The middle of a steering servo's body carries motor, position sensor and the gears' lower ends. Sizes in mm; X and Y from the body's centre, Z from the servo's underside.

- Body bay: 41 x 20.5.
- Top cover: seats at Z 13.5, recess 38.6 x 18.2 x 0.6. Its screw bosses, 3.8 across, stand at (±17.8, ±7.6); 1.7 screws pass through.
- Bottom cover: seats at Z 4.8, rebate 39.2 x 18.8 x 0.8.
- Motor at (10.5, 0): 15 across, face at Z 20, boss 5.5 x 1.4, M1.6 threads at Y ±5, clocking hole 1.4 x 1.1 deep at (15.5, 0).
- Output bearing at (-11, 0): bore 6, Z 14.7 to 18.2, 392 N.
- Sensor below it: top at Z 12.5, 3.48 bush to Z 15.5, screws at Y ±6.9, clocking peg 1.2 at (-14.5, -3.5) to Z 13.4.
- Pins: 1.5 at (6.29, 4.06) and 1.2 at (5.04, -3.03), feet at Z 20.8; 1.5 at (-0.78, -3.06), foot at Z 16. Their gears start at Z 22.4, 22.3 and 19.9, in that order.
- Bush: 3.03 at (-2.38, 3.48), Z 11.65 to 14.65. The wheel above it is 10.2 across and starts at Z 20.
- Axles true to 0.02.
- Board: top at Z 5.05, 17 wide, a 1.3 half-round notch in each long edge at X -7.3.
- Lead: leaves at the -X end, Y 0, Z 3.4, in a grommet 7 wide.
- Yearly: 20,000.

Many seats in one light piece point to a moulding in PA6-GF30. A moulding scatters by about 0.1 mm and the axles must be true to 0.02, so pin holes, the motor's centring hole, bush seat, bearing boss and register are moulded with stock and milled in one set-up.

A deck 1.8 mm thick separates gears from electronics. The motor hangs from the 1.3 mm roof of a tower. The tower's corners are scalloped round the cover's screw bosses, which opens two windows onto the motor.

The output bearing sits on a hollow boss, 5.99 outside and 3.5 inside. The bore centres the sensor. At its foot the boss bends with 392 N x 1.75 mm / 18.6 mm³ = 37 MPa.

The pin at (-0.78, -3.06) stands outside the tower, so it gets its own post of 3.4 mm, with a sloping rib and a web to the tower. Ledges and two pegs under the deck take the board.

The part in build123d (millimetres):

```python
"""Middle case."""

import math
from collections import namedtuple
from build123d import *

LENGTH = 40.4
WIDTH = 20
CORNER = 1
DRAFT = 1
LOWER_SEAM, UPPER_SEAM = 4.8, 13.5
SCREW_X, SCREW_Y = 17.8, 7.6
SCREW_CLEAR = 2
SCREW_PILOT = 1.4
SCREW_BOSS_R = 1.9
LEAD_IN = 0.3
SMALL_LEAD_IN = 0.2
FIT, GAP = 0.1, 0.2  # play a side where mouldings locate, and where pieces only pass
SUNK = 0.1  # how far a boss or rib runs into the wall that carries it
WALL = 1.3
LIP, LIP_HEIGHT = 0.6, 0.8  # half-lap between middle case and bottom cover
FLOOR_R = 0.4
DECK_UNDER = 12.7
PLINTH, DECK = 14.1, 14.5
PLINTH_INSET, PLINTH_R, PLINTH_LEAD_IN = 0.9, 1.3, 0.15  # the top cover's register; both halves of it are milled with the axles' seats
DECK_INSET, DECK_CORNER = 1.1, 5.6  # the corners clear the top cover's screw bosses
TOWER_TOP, TOWER_INSET = 21.3, 1.2
TOWER_NOSE, TOWER_SIDE = 1.9, 6.5  # X of the tower's round front, and where its flat sides begin
SCALLOP_R, WINDOW = 3, 2.6
BAY_END, TUBE_R = 5, 8.6  # room for board and sensor, and the motor's tube within it
LEDGE, LEDGE_WIDTH, LEDGE_X, SIDE_LEDGE = 1, 1.6, -7.3, 1.6
PEG_D, PEG = 1.2, 0.9  # pegs that locate the board and clock motor and sensor
POST_R, RIB = 1.7, 1
RIB_HEIGHT, RIB_RUN, RIB_ANGLE = 1.5, 4.5, -60
WEB = 1.4
BACKLASH = 0.01  # taken off each gear's teeth
STRETCH = 0.02  # more off those of wheel 1, whose thin rim grows as it is pressed on
Gear = namedtuple("Gear", "teeth shift backlash", defaults=[BACKLASH])
PRESSURE_ANGLE = 20
MODULE = 0.3  # the finest hob; all five meshes share it
PINIONS = [Gear(10, 0.35), Gear(19, 0), Gear(10, 0.45), Gear(12, 0.5), Gear(10, 0.4)]
WHEELS = [Gear(29, -0.35, BACKLASH + STRETCH), Gear(29, 0), Gear(28, 0), Gear(32, 0), Gear(52, -0.4)]
MOTOR_X, OUTPUT_X = 10.5, -11
GEAR_1_ANGLE, GEAR_2_ANGLE, GEAR_4_ANGLE = 136, 260, 22  # seen from the motor, from gear 1 and from the output
END_FLOAT = 0.05  # at each end of a gear, between milled faces
SLIP = 0.02
BEARING_FIT = 0.01
Stage = namedtuple("Stage", "low high wheel_low wheel_high hub pin pin_length pin_foot")
STAGES = {
    1: Stage(22.4, 24.7, 22.4, 23.2, 5.4, 1.5, 5, 20.8),  # hub
    2: Stage(22.3, 24.7, 23.8, 24.7, 3, 1.2, 5, 20.8),
    3: Stage(19.9, 23.6, 22.4, 23.6, 3.5, 1.5, 10, 16),
    4: Stage(14.7, 22.2, 20, 22.2, 3.4, 2, 14.6, 11.8),
}
ON_PINS = (1, 2, 3)  # pinion 4 is too small for a bore: it is cut on its own pin, which turns in two bushes
BUSH_D = 3
BUSH_LENGTH = 3
BUSH_BOSS_R = 2.4
PIN_BOSS_WALL = 0.8
COLLAR_D = 7
Bearing = namedtuple("Bearing", "name d width")
BEARING_BORE = 6
LOWER = Bearing("618/6", 13, 3.5)
BEARING_LOW = 14.7
MOTOR_D, MOTOR_FACE = 15, 20
MOTOR_BOSS_D = 5.5
MOTOR_SCREW_Y = 5
MOTOR_SCREW_D = 1.6
MOTOR_HEAD_D = 3
MOTOR_HEAD = 0.9
MOTOR_SCREW_CLEAR = 1.8
MOTOR_SCREW_SINK = 0.1
MOTOR_PEG_X = 5  # hole in the motor's face that clocks it
POT_LOW = 8.5
POT_HIGH = 12.5
POT_BUSH_D = 3.5
POT_SCREW_Y = 6.9
POT_BOSS_R = 1.7
POT_PILOT_TOP = 13.6
POT_LUG = 0.8
POT_PEG = (-3.5, -3.5)
LEAD_Z = 3.4
CORE_D = 1.3
GROMMET_BASE = (7, 3.8)
BOARD_WIDTH = 17
BOARD_THICK = 1
LEAN = math.tan(math.radians(DRAFT))
PRESSURE = math.radians(PRESSURE_ANGLE)
JOURNAL = BEARING_BORE - BEARING_FIT
RECESS_TOP = BEARING_LOW + LOWER.width
BOARD_LOW = LEAD_Z + CORE_D / 2
BOARD_HIGH = BOARD_LOW + BOARD_THICK
LOWER_BUSH = STAGES[4].low - END_FLOAT - BUSH_LENGTH
CASE_SCREWS = [(sx * SCREW_X, sy * SCREW_Y) for sx in (-1, 1) for sy in (-1, 1)]
MOTOR_SCREWS = [(MOTOR_X, side * MOTOR_SCREW_Y) for side in (-1, 1)]
POT_SCREWS = [(OUTPUT_X, side * POT_SCREW_Y) for side in (-1, 1)]
BOARD_PEGS = [(LEDGE_X, side * BOARD_WIDTH / 2) for side in (-1, 1)]
POT_PEG_AT = (OUTPUT_X + POT_PEG[0], POT_PEG[1])
ON_BASE = (Align.CENTER, Align.CENTER, Align.MIN)


def polar(radius, angle, about=(0, 0)):
    return about[0] + radius * math.cos(math.radians(angle)), about[1] + radius * math.sin(math.radians(angle))


def heading(a, b):
    return math.degrees(math.atan2(b[1] - a[1], b[0] - a[0]))


def between(a, to_a, b, to_b):
    """The point at those distances from a and b, on the left of the way from a to b."""
    span = math.dist(a, b)
    return polar(to_a, heading(a, b) + math.degrees(math.acos((to_a**2 + span**2 - to_b**2) / (2 * to_a * span))), a)


def involute(angle):
    return math.tan(angle) - angle


def centre_distance(pinion, wheel):
    """Of two shifted gears, by their working pressure angle."""
    teeth, working = pinion.teeth + wheel.teeth, PRESSURE
    wanted = involute(PRESSURE) + 2 * math.tan(PRESSURE) * (pinion.shift + wheel.shift) / teeth
    for _ in range(5):
        working += (wanted - involute(working)) / math.tan(working) ** 2
    return MODULE * teeth / 2 * math.cos(PRESSURE) / math.cos(working)


CENTRES = [centre_distance(p, w) for p, w in zip(PINIONS, WHEELS)]
AXLES = {0: (MOTOR_X, 0), 5: (OUTPUT_X, 0)}
AXLES[1] = polar(CENTRES[0], GEAR_1_ANGLE, AXLES[0])
AXLES[2] = polar(CENTRES[1], GEAR_2_ANGLE, AXLES[1])
AXLES[4] = polar(CENTRES[4], GEAR_4_ANGLE, AXLES[5])
AXLES[3] = between(AXLES[2], CENTRES[2], AXLES[4], CENTRES[3])
MOTOR_AT, OUTPUT_AT = AXLES[0], AXLES[5]


def tip_d(gear):
    return MODULE * (gear.teeth + 2 + 2 * gear.shift)


def half_section(points):
    """A closed outline of (radius, z) points, ready to be revolved about Z."""
    with BuildSketch(Plane.XZ) as section:
        Polygon(*points, align=None)
    return section.sketch


def up(z):
    return Plane.XY.offset(z)


def down(z):
    return Plane((0, 0, z), x_dir=(1, 0, 0), z_dir=(0, 0, -1))


def plan(plane, inset=0):
    """The case's outline with its chamfered corners."""
    with BuildSketch(plane) as outline:
        Rectangle(LENGTH - 2 * inset, WIDTH - 2 * inset)
        chamfer(outline.vertices(), CORNER - inset * (2 - math.sqrt(2)))
    return outline.sketch


def register_corner(play):
    """The plinth's corners are the rounder, so that only the straight sides locate."""
    return PLINTH_R + (FIT if play > 0 else 0)


def register(plane, play=0):
    """The outline of the step in the top cover or, less its play, of the plinth that fits it."""
    with BuildSketch(plane) as outline:
        RectangleRounded(LENGTH - 2 * PLINTH_INSET - play, WIDTH - 2 * PLINTH_INSET - play, register_corner(play))
    return outline.sketch


def room(plane, inset, boss_r):
    """The inside of a case piece, with a screw boss standing in each corner."""
    with BuildSketch(plane) as outline:
        Rectangle(LENGTH - 2 * inset, WIDTH - 2 * inset)
        for x, y in CASE_SCREWS:
            with Locations((x + math.copysign(boss_r, x), y + math.copysign(boss_r, y))):
                RectangleRounded(4 * boss_r, 4 * boss_r, boss_r, mode=Mode.SUBTRACT)
    return outline.sketch


def hollow(outline, depth):
    """A drafted pocket from its mouth, with a rounded floor."""
    with BuildPart(mode=Mode.PRIVATE) as pocket:
        extrude(outline, depth, taper=DRAFT)
        floor = pocket.faces().sort_by(Axis((0, 0, 0), outline.face().normal_at()))[-1]
        fillet(floor.edges(), FLOOR_R)
    return pocket.part


def stud(at, radius, tip, root):
    """A drafted round boss or core pin, of that radius at its tip."""
    with BuildPart(mode=Mode.PRIVATE) as cone:
        with Locations(up(root) if tip > root else down(root)):
            Cone(radius + abs(tip - root) * LEAN, radius, abs(tip - root), align=ON_BASE)
    return cone.part.moved(Location(at))


def bore(at, d, mouth, floor, lead_in=0):
    """A straight hole from its mouth to its floor, with a chamfer at the mouth."""
    way = math.copysign(1, floor - mouth)
    entry = [(d / 2 + lead_in, mouth), (d / 2, mouth + way * lead_in)] if lead_in else [(d / 2, mouth)]
    with BuildPart(mode=Mode.PRIVATE) as hole:
        revolve(half_section([(0, mouth), *entry, (d / 2, floor), (0, floor)]), Axis.Z)
    return hole.part.moved(Location(at))


def peg(at, root, way):
    """A locating peg with a chamfered tip; way is 1 upward and -1 downward."""
    r, tip = PEG_D / 2, root + way * PEG
    with BuildPart(mode=Mode.PRIVATE) as stub:
        revolve(half_section([(0, root), (r, root), (r, tip - way * SMALL_LEAD_IN), (r - SMALL_LEAD_IN, tip), (0, tip)]), Axis.Z)
    return stub.part.moved(Location(at))


def pin_boss_r(n):
    return STAGES[n].pin / 2 + PIN_BOSS_WALL


def wheel_room(n, top, root):
    """What the wheel of gear n needs round it, with draft."""
    return stud(AXLES[n], tip_d(WHEELS[n - 1]) / 2 + GAP, top, root)


def motor_tower():
    """The middle case's tower, scalloped round the top cover's screw bosses."""
    end, side = LENGTH / 2 - TOWER_INSET, WIDTH / 2 - TOWER_INSET
    with BuildPart(mode=Mode.PRIVATE) as tower:
        with BuildSketch(up(PLINTH)):
            with BuildLine():
                Polyline((TOWER_SIDE, -side), (end, -side), (end, side), (TOWER_SIDE, side))
                ThreePointArc((TOWER_SIDE, side), (TOWER_NOSE, 0), (TOWER_SIDE, -side))
            make_face()
        extrude(amount=TOWER_TOP - PLINTH, taper=DRAFT)
        add([stud(at, SCALLOP_R, PLINTH, TOWER_TOP) for at in CASE_SCREWS[2:]], mode=Mode.SUBTRACT)
        add(wheel_room(4, STAGES[4].wheel_low - GAP, TOWER_TOP), mode=Mode.SUBTRACT)
    return tower.part


def motor_pocket():
    """The motor's bore, with a groove toward each corner that opens the window in the scallop."""
    with BuildPart(mode=Mode.PRIVATE) as pocket:
        add(stud(MOTOR_AT, MOTOR_D / 2 + FIT, MOTOR_FACE, LOWER_SEAM - LIP_HEIGHT))
        for at in CASE_SCREWS[2:]:
            reach = math.dist(MOTOR_AT, at) - SCALLOP_R + WINDOW / 4
            with BuildSketch(up(LOWER_SEAM - LIP_HEIGHT)):
                with Locations(Location(MOTOR_AT, heading(MOTOR_AT, at))):
                    Rectangle(reach, WINDOW + 2 * (MOTOR_FACE - LOWER_SEAM) * LEAN, align=(Align.MIN, Align.CENTER))
            extrude(amount=MOTOR_FACE - LOWER_SEAM + LIP_HEIGHT, taper=DRAFT)
    return pocket.part


lip_low = LOWER_SEAM - LIP_HEIGHT
inner_x, inner_y = LENGTH / 2 - WALL, WIDTH / 2 - WALL
with BuildPart() as case:
    # Walls, lip, plinth and deck
    extrude(plan(up(LOWER_SEAM)), UPPER_SEAM - LOWER_SEAM, taper=DRAFT)
    extrude(plan(down(LOWER_SEAM), WALL - LIP), LIP_HEIGHT)
    extrude(register(up(UPPER_SEAM), SLIP), PLINTH - UPPER_SEAM)
    chamfer(case.edges().group_by(Axis.Z)[-1], PLINTH_LEAD_IN)
    with BuildSketch(up(PLINTH)) as deck:
        Rectangle(LENGTH - 2 * DECK_INSET, WIDTH - 2 * DECK_INSET)
        chamfer(deck.vertices(), DECK_CORNER)
    extrude(amount=DECK - PLINTH)
    add(motor_tower())

    # Bay for the board and the sensor
    with BuildSketch(up(lip_low), mode=Mode.PRIVATE) as bay:
        add(room(Plane.XY, WALL, SCREW_BOSS_R))
        with Locations((BAY_END, 0)):
            Rectangle(LENGTH, WIDTH, align=(Align.MIN, Align.CENTER), mode=Mode.SUBTRACT)
        with Locations(MOTOR_AT):
            Circle(TUBE_R, mode=Mode.SUBTRACT)
    add(hollow(bay.sketch, DECK_UNDER - lip_low), mode=Mode.SUBTRACT)
    add(motor_pocket(), mode=Mode.SUBTRACT)
    with Locations((-inner_x, 0, lip_low)):
        Box(2 * WALL, GROMMET_BASE[0] + GAP, LIP_HEIGHT, align=ON_BASE, mode=Mode.SUBTRACT)

    # Ledges and pegs for the board, and bosses for the sensor's screws and for the lower bush
    with BuildSketch(down(DECK_UNDER)):
        for x, wide, reach in ((LEDGE_X, LEDGE_WIDTH, SIDE_LEDGE), (SCREW_BOSS_R - SCREW_X, 2 * LEDGE, LEDGE)):
            with Locations((x, inner_y - (reach - LEDGE) / 2), (x, (reach - LEDGE) / 2 - inner_y)):
                Rectangle(wide, reach + LEDGE)
        with Locations((MOTOR_X - TUBE_R, 0)):
            Rectangle(2 * (LEDGE - SUNK), LEDGE_WIDTH)
    extrude(amount=DECK_UNDER - BOARD_HIGH, taper=DRAFT)
    add([peg(at, BOARD_HIGH, -1) for at in BOARD_PEGS])
    with BuildSketch(down(DECK_UNDER)):
        with Locations((OUTPUT_X, inner_y), (OUTPUT_X, -inner_y)):
            Rectangle(POT_BOSS_R, 2 * LEDGE)
    extrude(amount=DECK_UNDER - POT_LOW - POT_LUG, taper=DRAFT)
    add([stud(at, POT_BOSS_R, POT_LOW + POT_LUG, DECK_UNDER) for at in POT_SCREWS])
    for at in POT_SCREWS:
        add(bore(at, SCREW_PILOT, POT_LOW + POT_LUG, POT_PILOT_TOP, SMALL_LEAD_IN), mode=Mode.SUBTRACT)
    add(stud(AXLES[4], BUSH_BOSS_R, LOWER_BUSH - PIN_BOSS_WALL, DECK_UNDER))
    add(bore(AXLES[4], BUSH_D, DECK, LOWER_BUSH, SMALL_LEAD_IN), mode=Mode.SUBTRACT)

    # Boss for the lower bearing; its bore centres the sensor, and a hole for its peg clocks it
    with Locations((*OUTPUT_AT, DECK)):
        Cylinder(COLLAR_D / 2, BEARING_LOW - DECK, align=ON_BASE)
        Cylinder(JOURNAL / 2, RECESS_TOP - DECK, align=ON_BASE)
    chamfer(case.edges(Select.LAST).filter_by(GeomType.CIRCLE).sort_by(Axis.Z)[-1], SMALL_LEAD_IN)
    add(bore(OUTPUT_AT, POT_BUSH_D, DECK_UNDER, RECESS_TOP, LEAD_IN), mode=Mode.SUBTRACT)
    add(bore(POT_PEG_AT, PEG_D + 2 * FIT, DECK_UNDER, POT_HIGH + PEG + GAP), mode=Mode.SUBTRACT)

    # Thrust bosses and pin holes; gear 3 stands on a ribbed post, which a web ties to the tower
    for n in ON_PINS:
        add(stud(AXLES[n], POST_R if n == 3 else pin_boss_r(n), STAGES[n].low - END_FLOAT, DECK if n == 3 else TOWER_TOP))
    with BuildSketch(Plane((*AXLES[3], DECK), x_dir=(*polar(1, RIB_ANGLE), 0), z_dir=(*polar(1, RIB_ANGLE - 90), 0))):
        Polygon((0, 0), (RIB_RUN, 0), (POST_R - SUNK, RIB_HEIGHT), (0, RIB_HEIGHT), align=None)
    extrude(amount=RIB / 2, both=True)
    with BuildSketch(up(DECK)):
        with Locations(Location(AXLES[3], heading(AXLES[3], MOTOR_AT))):
            Rectangle(math.dist(AXLES[3], MOTOR_AT) - MOTOR_D / 2 - WALL / 2, WEB, align=(Align.MIN, Align.CENTER))
    extrude(amount=STAGES[3].low - 2 * GAP - DECK, taper=DRAFT)
    for n in ON_PINS:
        add(bore(AXLES[n], STAGES[n].pin, STAGES[n].low - END_FLOAT, STAGES[n].pin_foot, SMALL_LEAD_IN), mode=Mode.SUBTRACT)

    # The motor's peg, and holes for its boss and screws and for the case screws
    add(peg((MOTOR_X + MOTOR_PEG_X, 0), MOTOR_FACE, -1))
    add(bore(MOTOR_AT, MOTOR_BOSS_D + SLIP, MOTOR_FACE, TOWER_TOP, SMALL_LEAD_IN), mode=Mode.SUBTRACT)
    cone = (MOTOR_HEAD_D - MOTOR_SCREW_CLEAR) / 2
    seat = TOWER_TOP - MOTOR_SCREW_SINK - MOTOR_HEAD + (MOTOR_HEAD_D - MOTOR_SCREW_D) / 2 + FIT
    for at in MOTOR_SCREWS:
        add(bore(at, MOTOR_HEAD_D + 2 * FIT, TOWER_TOP, seat), mode=Mode.SUBTRACT)
        add(bore(at, MOTOR_SCREW_CLEAR, seat, MOTOR_FACE, cone + FIT), mode=Mode.SUBTRACT)
    for at in CASE_SCREWS:
        add(stud(at, SCREW_CLEAR / 2, PLINTH, lip_low), mode=Mode.SUBTRACT)

result = case.part
```
